- Two energy chains meet at the moving beam of a battery handler. This part holds one end of each and carries the lower run of one.
- Datum: the beam's front face and lower edge; x along the beam, in mm.
- Beam: 8 thick aluminium. A strip 12 high above its lower edge is free for M3 threads.
- Reach chain: its lower run lies 32 below the edge, centred 62 in front of the face, and touches down from x 105 onward. Its end bracket, 26 x 14, is centred at x 268, with two M3 screws 18 apart along x.
- Lift chain: hangs behind the plane of the beam's front face. Its bracket is centred at x 183, 15 below the edge, with two M3 screws 18 apart vertically.
- Load: the chains' weight, moved at 80 mm/s.
- It rides on the lift, so keep it light. 200 a year.

One bracket faces backward and the other upward, so a single angle serves both. It is folded from 3 mm 5052 aluminium, light and just thick enough to tap M3, so the brackets need no nuts. The lower hole for the lift chain's bracket ends less than 4 mm from the bend, where 3 mm sheet wants about 6, and folding would pull it out of round. So that hole is drilled and tapped after folding, from the leg's open back, 18 mm from the upper one.

The upright leg overlaps the beam's lower strip by 11 mm and is held there by two M3 screws, 145 mm apart, at the middle of the strip. Its back lies on the beam's front face, which is the plane the lift chain's bracket needs.

The shelf's upper face is 32 mm below the beam's edge. It reaches 71 mm forward, 2 mm past the 14 mm wide bracket. Along the beam it runs from x 100 to 285: it begins just before the chain touches down and ends 4 mm past the bracket. The chain's bend hangs free beyond it, so no more shelf has to be lifted.

The part in FreeCAD (millimetres):

```python
"""Chain shelf. In the beam's frame: x along it, y up, z forward from its front face; its lower edge lies at y = -72. The reach chain's lower run lies on it, and the lift chain hangs from its back."""

import math
import FreeCAD as App
import Part
from FreeCAD import Vector

PY = Vector(0, 1, 0)
NY = Vector(0, -1, 0)
PZ = Vector(0, 0, 1)
NZ = Vector(0, 0, -1)
CLEAR = {3: 3.4, 4: 4.5, 5: 5.5, 6: 6.6, 8: 9}  # clearance holes
SWITCH_HOLES = (-9, 9)
BEAM_Z = (-72, 40)
BEAM_Y = 76
CHAIN_SHEET = 3
LIFT_CHAIN_X, LIFT_CHAIN_ENDS, REACH_CHAIN_Y, REACH_CHAIN_ENDS = 183, (398, -87), 14, (268, 123)  # the fixed bracket, then the moving one
SHELF_X = (100, 285)
SHELF_Z = -104
SHELF_SCREWS = [(120, -66), (265, -66)]


def bore(shape, places, diameter, depth, direction):
    """Holes from each place, along the direction."""
    return shape.cut([Part.makeCylinder(diameter / 2, depth, p, direction) for p in places])


t, top = CHAIN_SHEET, BEAM_Z[0] + 11
front = BEAM_Y - REACH_CHAIN_Y + 9
bend_y, bend_z = SHELF_Z + t, 2 * t


def point(y, z):
    return Vector(SHELF_X[0], y, z)


def bend(radius):
    """The point halfway round the bend."""
    d = radius * math.sqrt(0.5)
    return point(bend_y - d, bend_z - d)


profile = Part.Wire([
    Part.LineSegment(point(top, 0), point(bend_y, 0)).toShape(),
    Part.Arc(point(bend_y, 0), bend(2 * t), point(SHELF_Z - t, bend_z)).toShape(),
    Part.LineSegment(point(SHELF_Z - t, bend_z), point(SHELF_Z - t, front)).toShape(),
    Part.LineSegment(point(SHELF_Z - t, front), point(SHELF_Z, front)).toShape(),
    Part.LineSegment(point(SHELF_Z, front), point(SHELF_Z, bend_z)).toShape(),
    Part.Arc(point(SHELF_Z, bend_z), bend(t), point(bend_y, t)).toShape(),
    Part.LineSegment(point(bend_y, t), point(top, t)).toShape(),
    Part.LineSegment(point(top, t), point(top, 0)).toShape(),
])
shelf = Part.Face(profile).extrude(Vector(SHELF_X[1] - SHELF_X[0], 0, 0))
shelf = bore(shelf, [Vector(x, y, t) for x, y in SHELF_SCREWS], CLEAR[3], t, NZ)
# M3 threads; the lift chain's lower one, close to the bend, is drilled and tapped after folding
shelf = bore(shelf, [Vector(LIFT_CHAIN_X, LIFT_CHAIN_ENDS[1] + u, 0) for u in SWITCH_HOLES], 3, t, PZ)
shelf = bore(shelf, [Vector(REACH_CHAIN_ENDS[0] + u, SHELF_Z, BEAM_Y - REACH_CHAIN_Y) for u in SWITCH_HOLES], 3, t, NY)

result = shelf
Part.show(result)
```
